- Keeps drips off the motor in the middle of a centrifuge's bowl. Bears no load but wiping; meets water and 70% ethanol.
- Datum: bowl floor and spin axis, heights in mm.
- Bowl: ridge 1.6 high, 67.4 across at the floor, leaning in 44° from the axis; the cover closes on it. Collar of radius 25, 7 high, with a bore of radius 23 that the cover's screw bosses enter.
- Fixing: two lugs at x ±19.5, tops at 4, with holes for 2.9 mm screws from below.
- Inside: motor bracket, 28 × 34.4, up to 9.2; screw heads 8 off the axis, up to 11.3. It sways 0.8.
- Through the top: an 8 mm hub stem, whose 12.4 mm flange is pushed up from below at assembly.
- Above: a spinning sleeve, 16 across, ends at 18 and sheds drips.
- Around: tubes pass at radius 28, height 18, and radius 37, height 5.2.
- 10,000 a year.

With little load and regular ethanol, polypropylene does the job. It is injection moulded with a 1.6 mm wall.

The shape is a cone that sheds liquid outward: 72 mm across at the floor, 45 mm at a height of 14 mm, where it ends in a flat top. It fits over the ridge with 0.05 mm of play, clears the screw heads by 1.1 mm, and stays about 4 mm from the passing tubes.

The opening at the top is 13.2 mm, which lets the hub's flange through with 0.4 mm a side. A lip 2 mm high surrounds it. The lip's top edge is 14.6 mm across, inside the sleeve's 16 mm drip edge, so drips land on its outer slope and run away from the opening. They don't all reach the cone: the top is flat for about 13 mm outside the lip, and small drops stay there until they are wiped off with the rotor removed.

Two bosses inside reach down to the lugs and take the screws from below. The cone therefore has no screw holes for liquid to enter.

The model, in build123d:

```python
"""Motor cover."""

from math import sqrt
from build123d import *

UP = (Align.CENTER, Align.CENTER, Align.MIN)
cover_r, cover_top_r, cover_h = 36, 22.5, 14
cover_t, cover_screw_x, lug_h, lip_r, lip_h = 1.6, 19.5, 4, 6.6, 2


def turned(*profile, arc=360, towards=0):
    """A profile of (radius, height) revolved about Z, over an arc that is centred on a bearing."""
    with BuildPart() as ring:
        with BuildSketch(Plane.XZ.rotated((0, 0, towards - arc / 2))):
            with BuildLine():
                Polyline(*profile, close=True)
            make_face()
        revolve(revolution_arc=arc)
    return ring.part


def pilot(d, z0, z1):
    """The cored hole for a thread-forming screw of size d."""
    return turned((0, z0), (0.41 * d, z0), (0.41 * d - (z1 - z0) * 0.009, z1), (0, z1))


def screw_boss(d, z0, z1):
    return turned((0, z0), (d + 0.1, z0), (d + 0.1 + (z1 - z0) * 0.01, z1), (0, z1))


def cover_form(inset):
    slope = (cover_r - cover_top_r) / cover_h
    foot = cover_r - inset * sqrt(1 + slope ** 2)
    with BuildPart() as cone:
        Cone(foot, foot - slope * (cover_h - inset), cover_h - inset, align=UP)
        fillet(cone.edges().sort_by(Axis.Z)[-1], 3 - inset)
    return cone.part


with BuildPart() as cover:
    add(cover_form(0))
    with BuildPart(mode=Mode.SUBTRACT):
        add(cover_form(cover_t))
        with GridLocations(2 * cover_screw_x, 0, 2, 1):
            add(screw_boss(2.9, lug_h, cover_h), mode=Mode.SUBTRACT)
    with GridLocations(2 * cover_screw_x, 0, 2, 1):
        add(pilot(2.9, lug_h, cover_h - cover_t), mode=Mode.SUBTRACT)
    # lip under the rotor's sleeve that turns drips outward
    with Locations((0, 0, cover_h)):
        Cone(lip_r + 2, lip_r + 0.7, lip_h, align=UP)
    Cone(lip_r + 0.3, lip_r, cover_h + lip_h, align=UP, mode=Mode.SUBTRACT)

result = cover.part
```
